- Holds the five micro servos that pull a robotic hand's tendons, as one unit that lifts out of the palm.
- Datum: middle of the palm's base, x to the thumb, y to the back, z to the fingers.
- Servos: case 23.6 by 11.6, ear holes 28.6 apart for 2 mm thread-forming screws, ears' front face at y 0.4. Output axes, facing forward, at (x, z) ±24.4, 60.2; ±10.3, 45.2; and 4.7, 24.5.
- Each carries a spool 12.8 across, y −8.2 to −12, with a 0.6 mm tendon that must not slip off when slack.
- Tendons leave to x ±31.5 and ±10.5 at z 83; the thumb's to x 24, z 30.
- Palm: three posts with M2.5 threads, tops at y 0.4, at (−27.5, 40.5), (23, 40.5) and (0, 74.5). A beam's underside lies at z 83; it is solid only within 3.3 mm of x −21, 0 and 21.
- Keep clear: a sill up to z 13.2; the thumb's pad, from x 27.4 outward, up to z 47.5; the thumb's foot, forward of y −5.3, from x 24 outward, z 20 to 50; a circuit board's plugs, up to x −10.5 and z 28, and one of its posts, x −37.7 to −32.3, up to z 33; the palm's thick wall by the thumb, from x 35.8 outward, z 12 to 61; the cover's two screw tabs, from x ±34.8 outward, forward of y −4.2, z 61.7 to 69.3.
- Pull toward the beam: up to 190 N in all. Servo cases reach about 52 °C.
- 20 a year.

Thread-forming screws need a tough plastic, so this is solid PETG, filament-printed flat on its back. The screws' pilot holes are drilled to 1.7 mm afterwards. PETG softens near 70 °C, which leaves some room over the servos' 52.

The plate is 5.5 mm thick. Servos enter from behind, head first, so no lead has to pass a window.

The 190 N should not hang on three small screws. Three lands, each 5 by 5 mm, stand 0.3 mm above the top edge and bear on the beam: 190 / 75 = 2.5 MPa. The screw holes are 3.1 mm, so the frame can be pushed up until the lands touch and only then tightened. They also let it shift 0.3 mm sideways, so the frame is 68.6 mm wide, which leaves 0.5 mm to the cover's tabs on each side. At 69.2 mm there would be only 0.2, and it could foul them.

A well surrounds each spool with 0.25 mm to its rims. That is less than half the tendon's thickness, so a slack turn cannot drop off. A gate in each well lets the tendon out toward its guide.

CAD program (CadQuery, mm):

```python
"""Servo frame. The five servos go in head first from behind, so that no lead passes a window, and a well round each spool keeps its slack tendon on.
Three lands hand the tendons' pull to the knuckles' beam, between its mortises. In PETG, which takes the servos' thread-forming screws."""

import math
import cadquery as cq

TENDON_D = 0.6
BEAM_Z = 83
FINGER_PITCH = 21
FOOT_X = 24
PAD_X = 27.4
PAD_Z = 47.5
MICRO = dict(length=23.6, width=11.6, ears=33, ear_t=2.5, pitch=28.6, across=0, hole=2.2, up=6.8, down=15.2, axis=6,
             collar=11.2, collar_h=4, gear=5.6, spline=4.8, teeth=21, spline_h=3, screw=2, wire=1.1)
EAR_Y, FRAME_T, FRAME_W, FRAME_Z, FRAME_TONGUE_X, FRAME_GRIP = 2.9, 5.5, 68.6, (14.2, 34.2, 82.7), -7.5, 3.2  # the width leaves the cover's tabs 0.5 a side, as the frame can shift 0.3 in its screw holes
LAND_W = 5
LAND_LEAD = 0.5
FRAME_PLAY = 0.6
FRAME_Y, FRAME_WINDOW, FRAME_WINDOW_AT = EAR_Y - MICRO["ear_t"], (10, 10), (10.3, 74.5)
OUTER_SERVO, INNER_SERVO, THUMB_SERVO = (24.4, 60.2), (10.3, 45.2), (4.7, 24.5)
FRAME_POSTS = [(-27.5, 40.5), (23, 40.5), (0, 74.5)]
SPOOL_D = 12.8
SPOOL_CORE = 11
SPOOL_T = 3.8
SPOOL_WEB = 1.1
SPOOL_R = (SPOOL_CORE + TENDON_D) / 2
WELL_D, WELL_WALL, WELL_GATE = SPOOL_D + 0.5, 1.2, 2  # the gap round a spool's rims is under half a tendon
EAR_PILOT = 1.7
BEAM_GUIDE_Y = -8
PAN_HEADS = {2: (4, 1.6), 2.5: (5, 2.1), 3: (5.6, 2.4)}  # ISO 7045

MICRO_SEATS = [cq.Plane((side * x, EAR_Y, z), (0, 0, -1), (0, -1, 0)) for side, (x, z) in ((-1, OUTER_SERVO), (-1, INNER_SERVO), (1, INNER_SERVO), (1, OUTER_SERVO))]
MICRO_SEATS.append(cq.Plane((THUMB_SERVO[0], EAR_Y, THUMB_SERVO[1]), (-1, 0, 0), (0, -1, 0)))
SPOOL_Z = MICRO["up"] + MICRO["collar_h"] + MICRO["spline_h"] + SPOOL_WEB - SPOOL_T
TENDON_Y = EAR_Y - SPOOL_Z - SPOOL_T / 2
GUIDES = [cq.Vector((k - 1.5) * FINGER_PITCH, BEAM_GUIDE_Y, BEAM_Z) for k in range(4)] + [cq.Vector(FOOT_X, TENDON_Y, 30)]  # where each tendon leaves the palm's room
WINDS = [1, -1, 1, -1, -1]  # which way each spool turns to take its tendon in


def leaving(k):
    """The angle on its spool at which a tendon leaves for its guide."""
    seen = MICRO_SEATS[k].toLocalCoords(GUIDES[k])
    return math.degrees(math.atan2(seen.y, seen.x) + WINDS[k] * math.acos(SPOOL_R / math.hypot(seen.x, seen.y)))


def ear_holes(servo):
    middle = servo["axis"] - servo["length"] / 2
    return [(middle + end * servo["pitch"] / 2, y) for end in (-1, 1) for y in sorted({-servo["across"] / 2, servo["across"] / 2})]


def slab(x, y, z, at):
    return (cq.Workplane(at).workplane(offset=min(z)).moveTo(sum(x) / 2, sum(y) / 2)
            .rect(abs(x[1] - x[0]), abs(y[1] - y[0])).extrude(abs(z[1] - z[0])))


def both(size):
    return (-size / 2, size / 2)


def mouth(at, z, d, lead):
    """The lead-in of a hole that opens at that height."""
    return cq.Solid.makeCone(d / 2, d / 2 + lead + 0.1, lead + 0.1, at.toWorldCoords((0, 0, z - lead)), at.zDir)


low, step, top = FRAME_Z
roof, rim = MICRO["up"] + 0.4, SPOOL_Z + SPOOL_T
back = cq.Workplane("XZ", origin=(0, FRAME_Y, 0))

frame = (
    back.polyline([(-FRAME_W / 2, step), (FRAME_TONGUE_X, step), (FRAME_TONGUE_X, low), (PAD_X - 0.4, low), (PAD_X - 0.4, PAD_Z + 1.6),
                   (FRAME_W / 2, PAD_Z + 1.6), (FRAME_W / 2, top), (-FRAME_W / 2, top)])
    .close()
    .extrude(FRAME_T)
    .edges("|Y")
    .fillet(1.5)
)
for side in (-1, 1):
    window = back.moveTo(side * FRAME_WINDOW_AT[0], FRAME_WINDOW_AT[1]).rect(*FRAME_WINDOW).extrude(FRAME_T).edges("|Y").fillet(3)
    frame = frame.cut(window)

land = (
    cq.Workplane("YZ")
    .polyline([(FRAME_Y, top), (FRAME_Y - LAND_LEAD, BEAM_Z), (FRAME_Y - FRAME_T, BEAM_Z), (FRAME_Y - FRAME_T, top)])
    .close()
    .extrude(LAND_W / 2, both=True)
)
for k in (-1, 0, 1):
    frame = frame.union(land.translate((k * FINGER_PITCH, 0, 0)))

wells = (
    cq.Workplane("XZ", origin=(0, EAR_Y - roof, 0))
    .pushPoints([(seat.origin.x, seat.origin.z) for seat in MICRO_SEATS])
    .circle(WELL_D / 2 + WELL_WALL)
    .extrude(rim - roof)
)
frame = frame.union(wells)

for k, seat in enumerate(MICRO_SEATS):
    frame = frame.cut(slab((MICRO["axis"] - MICRO["length"] - 0.25, MICRO["axis"] + 0.25), both(MICRO["width"] + 0.5), (0, roof), seat))
    frame = frame.cut(cq.Workplane(obj=mouth(seat, rim, WELL_D, 0.2)))
    frame = frame.cut(cq.Workplane(seat).workplane(offset=roof - 0.2).circle(WELL_D / 2).extrude(rim - roof + 1.2))
    frame = frame.cut(slab((-MICRO["collar"] / 2 - MICRO["gear"] * 0.75, 0), both(MICRO["gear"] + 0.6), (roof - 0.2, SPOOL_Z), seat))  # clear of the servo's gear cover
    frame = frame.cut(slab((SPOOL_R + 0.5 - WELL_GATE, SPOOL_R + 0.5), (0, -WINDS[k] * WELL_D * 0.7), (SPOOL_Z + 1, rim + 1), seat.rotated((0, 0, leaving(k)))))  # the tendon's gate

for seat in MICRO_SEATS:
    pilots = cq.Workplane(seat).workplane(offset=MICRO["ear_t"] - 1).pushPoints(ear_holes(MICRO)).circle(EAR_PILOT / 2).extrude(FRAME_T + 1.5)
    frame = frame.cut(pilots)

shanks = back.pushPoints(FRAME_POSTS).circle((2.5 + FRAME_PLAY) / 2).extrude(FRAME_GRIP + 0.1)
heads = (
    cq.Workplane("XZ", origin=(0, FRAME_Y - FRAME_GRIP, 0))
    .pushPoints(FRAME_POSTS)
    .circle((PAN_HEADS[2.5][0] + FRAME_PLAY) / 2)
    .extrude(FRAME_T)
)
frame = frame.cut(shanks).cut(heads)

result = frame
```
